- Protects a painted 2 mm deck along the line of a load strap, where the steel ratchet knocks and rubs.
- Datum: vehicle's middle, distances outward; the strap's line runs straight across.
- The strap is 35 mm wide, and its ratchet 43 mm.
- The deck has three 9 mm holes on the strap's line, at 440, 505 and 570 mm.
- A rail foot begins at 716 mm.
- The deck is level outboard of a crease, which crosses the strap's line at 416 mm and lies at 420 mm by 25 mm further back.
- The ratchet weighs about 0.4 kg.
- It should be replaceable when worn.
- 100 a year; rain and grit.

A flat bar is enough, provided that it lies on flat deck. It therefore starts at 424 mm, 4 mm clear of the crease at its rear corner, and runs to the rail foot at 716 mm. That makes it 292 mm long and saves a bend.

It is 50 mm wide, so the 43 mm ratchet has 3.5 mm to spare on each side, and the 35 mm strap 7.5 mm. The 4 mm thickness is twice the deck's and will take years of knocks from a small ratchet. S235 suits a part that is there to be worn and replaced.

Three 9 mm holes match the deck and take M8 screws, so a worn bar comes off without grinding. They sit toward the inner end, because that is where the deck has them.

Laser cutting makes outline and holes in one go. Corners have a 4 mm radius, and tumbling rounds the edges that the webbing could touch.

The model, in FreeCAD:

```python
"""Front deck bar. The origin is the bar's middle, 570 mm out from the vehicle's; x points outward, and the underside lies on z = 0."""

import FreeCAD as App
import Part
from FreeCAD import Vector

CLEAR = {3: 3.4, 4: 4.5, 5: 5.5, 6: 6.6, 8: 9, 10: 11, 12: 13.5, 14: 15.5, 16: 17.5}  # ISO 273 medium
DECK_BAR_X, DECK_BAR_W, DECK_BAR_T, DECK_BAR_SCREW_XS = (424, 716), 50, 4, (440, 505, 570)  # across each deck, at the rails' feet


def panel_sheet(width, height, thickness, radius, holes=(), hole_d=0):
    """A flat rectangle on z = 0 with rounded corners and holes of one size."""
    sheet = Part.makeBox(width, height, thickness, Vector(-width / 2, -height / 2, 0))
    corners = [e for e in sheet.Edges if abs(e.BoundBox.ZLength - thickness) < 0.01]
    sheet = sheet.makeFillet(radius, corners)
    if holes:
        sheet = sheet.cut([Part.makeCylinder(hole_d / 2, thickness + 2, Vector(x, y, -1)) for x, y in holes])
    return sheet


middle = sum(DECK_BAR_X) / 2

result = panel_sheet(DECK_BAR_X[1] - DECK_BAR_X[0], DECK_BAR_W, DECK_BAR_T, 4, [(x - middle, 0) for x in DECK_BAR_SCREW_XS], CLEAR[8])
Part.show(result)
```
